- Window for the lamps in the underside of a drone's arm. It spreads their light downward and keeps dust out.
- Datum: the seat inside the arm, a land about 1.5 mm wide round the opening; x outward along the arm, y to its left seen from above, x = 0 at the opening's outer end.
- The opening's nominal corners: (0, -7.5), (0, 10.8), (-41, 9.7), (-41, 2.6), (-11.5, -0.6), rounded to about 2.6 mm, with some 0.2 mm of clearance outside this line.
- The arm's outer skin is curved, and lies 3.5 to 5.5 mm below the seat. A circuit board with the lamps is 3.5 mm above it.
- Goes in from inside the arm, before the board.
- Sunlight, grit and grass at landing; no other load.
- 40,000 a year.

It must pass light and take knocks from grit, so I choose polycarbonate, moulded in a polished tool. It must be a UV-stabilised grade, since plain polycarbonate yellows and turns brittle in sunlight. A smoked tint keeps the board behind it from showing.

The lens is a shallow tray with 1.2 mm walls and floor. It reaches 7.2 mm below the seat, so it stands some 2 to 3.5 mm proud of the arm and throws light sideways as well as down. Its outer edge is rounded to 2 mm, which leaves no sharp rim for grass to catch.

Since it goes in from inside, a flange 1 mm wide and 1 mm thick rests on the seat and is glued there. It can't fall out, even if the glue lets go. The flange leaves 2.5 mm to the board for the lamps. The walls taper by 1° toward the face, which frees the part from its mould and helps it into the opening. Two grooves, 0.25 mm deep, cross the outer face.

CAD program (CadQuery, mm):

```python
"""Lens. The opening's outer end is at x = 161.5 here, and the seat at z = 134.5; z points up."""

import math
import cadquery as cq

DRAFT = 1
LENS_OUTLINE = [(161.5, -7.5), (161.5, 10.8), (120.5, 9.7), (120.5, 2.6), (150, -0.6)]
LENS_CORNER, LENS_BOTTOM, LENS_SEAT, LENS_WALL, LENS_RIBS = 2.4, 127.3, 134.5, 1.2, (135, 148)


def lean(height, angle=DRAFT):
    return abs(height) * math.tan(math.radians(angle))


def drafted(sketch, root, tip, angle=DRAFT):
    """A sketch that lies at the height root, drawn to the height tip; it narrows on the way."""
    return cq.Workplane("XY", origin=(0, 0, root)).placeSketch(sketch).extrude(tip - root, taper=angle)


def outline(points, corner, grow=0.0):
    shape = cq.Workplane("XY").polyline(points).close()
    if grow:
        shape = shape.offset2D(grow, "intersection")
    return cq.Sketch().face(shape.val()).vertices().fillet(corner + grow).reset()


def rib(a, b, root, tip, thick=1.1):
    """A rib along y from a to b, so thick at its free edge."""
    width = thick + 2 * lean(tip - root, DRAFT / 2)
    middle = ((a[0] + b[0]) / 2, (a[1] + b[1]) / 2, root)
    return cq.Workplane("XY", origin=middle).rect(width, b[1] - a[1]).extrude(tip - root, taper=DRAFT / 2)


def lens_room():
    return (
        drafted(outline(LENS_OUTLINE, LENS_CORNER, -LENS_WALL), LENS_SEAT + 2, LENS_BOTTOM + LENS_WALL)
        .faces("<Z")
        .edges()
        .fillet(LENS_CORNER - LENS_WALL - 0.4)
    )


lens = (
    drafted(outline(LENS_OUTLINE, LENS_CORNER), LENS_SEAT + 0.5, LENS_BOTTOM)
    .faces("<Z")
    .edges()
    .fillet(LENS_CORNER - 0.4)
    .union(drafted(outline(LENS_OUTLINE, LENS_CORNER, 1), LENS_SEAT + 1, LENS_SEAT))
    .cut(lens_room())
)
for u in LENS_RIBS:
    lens = lens.cut(rib((u, -10), (u, 14), LENS_BOTTOM - 1, LENS_BOTTOM + 0.25, 0.8))

result = lens
```
